Please design the tube that forms the body of the swinging fuse holder in a 12 kV drop-out cutout. When the link melts, the full voltage stands across it, and gas at high pressure leaves by its open mouth. The top is closed, so the recoil also pulls along the tube.

All positions run from that mouth. A fibre liner, 20.7 mm outside and 293 mm long, lines it from end to end. The lower ferrule slides on from the mouth and covers 14 to 37 mm. The upper one covers 266 to 293 mm, where a step inside it ends the tube. Both sockets are 25 mm in bore. Cross pins of 3 mm pass through the ferrules at 24, 275.5 and 288.5 mm, all on one side, 13 mm off the axis.

A 200 N shove against the top stop bends the tube by about 11 Nm at 266 mm (200 × 66 / 342 × 290 mm). It hangs in sun and rain for years. We build 20,000 a year.

High gas pressure and 12 kV along the same wall call for an insulator with its fibres round the bore, so I use filament-wound glass-epoxy. It comes as plain tube, 30 mm outside and 21 mm inside, and needs turning and three milled notches. Paint keeps sunlight off the resin.

The 4.5 mm wall stays whole between the ferrules, where no ferrule backs it up. Both ends are turned to 24.9 mm, which leaves 0.05 mm a side for glue in the sockets. The lower end is thin right to the mouth, because the ferrule has to slide over it to the shoulder at 37 mm. The upper shoulder stops at 265.5 mm, so the tube's end meets the ferrule's step first. The turned end has a section modulus of 749 mm³, so 11 Nm gives only 15 N/mm².

The notches are 1 mm deep and leave 0.95 mm of wall. A groove all round would thin the whole ring and not stop a ferrule turning. Cut in line, they also square the two ferrules to each other.

CAD program (build123d, mm):

```python
"""Fuse tube."""

from build123d import *

TUBE_D, TUBE_END_D, TUBE_L, LEAD_IN = 30, 25, 293, 0.5
LINER_D = 21
GLUE = 0.1
LOWER_FERRULE = (14, 37)
UPPER_FERRULE = (266, 308)
TUBE_BODY = (LOWER_FERRULE[1], UPPER_FERRULE[0] - 0.5)
KEY_XS = (24, 275.5, 288.5)
NOTCH_D, NOTCH_DEPTH = 4, 1  # the ferrules' cross pins key into the tube here
FRONT = Rot(90, 0, 0)


def barrel(d, start, end, rounding=0):
    with BuildPart() as part:
        with BuildSketch(Plane.YZ.offset(start)):
            Circle(d / 2)
        extrude(amount=end - start)
        if rounding:
            fillet(part.edges().filter_by(GeomType.CIRCLE), rounding)
    return part.part


with BuildPart() as tube:
    add(barrel(TUBE_END_D - GLUE, 0, TUBE_L))
    chamfer(tube.edges().filter_by(GeomType.CIRCLE), LEAD_IN)
    add(barrel(TUBE_D, *TUBE_BODY))
    with Locations([Pos(x, 0, (TUBE_END_D - GLUE + NOTCH_D) / 2 - NOTCH_DEPTH) * FRONT for x in KEY_XS]):
        Hole(NOTCH_D / 2)
    add(barrel(LINER_D, 0, TUBE_L), mode=Mode.SUBTRACT)

result = tube.part
```
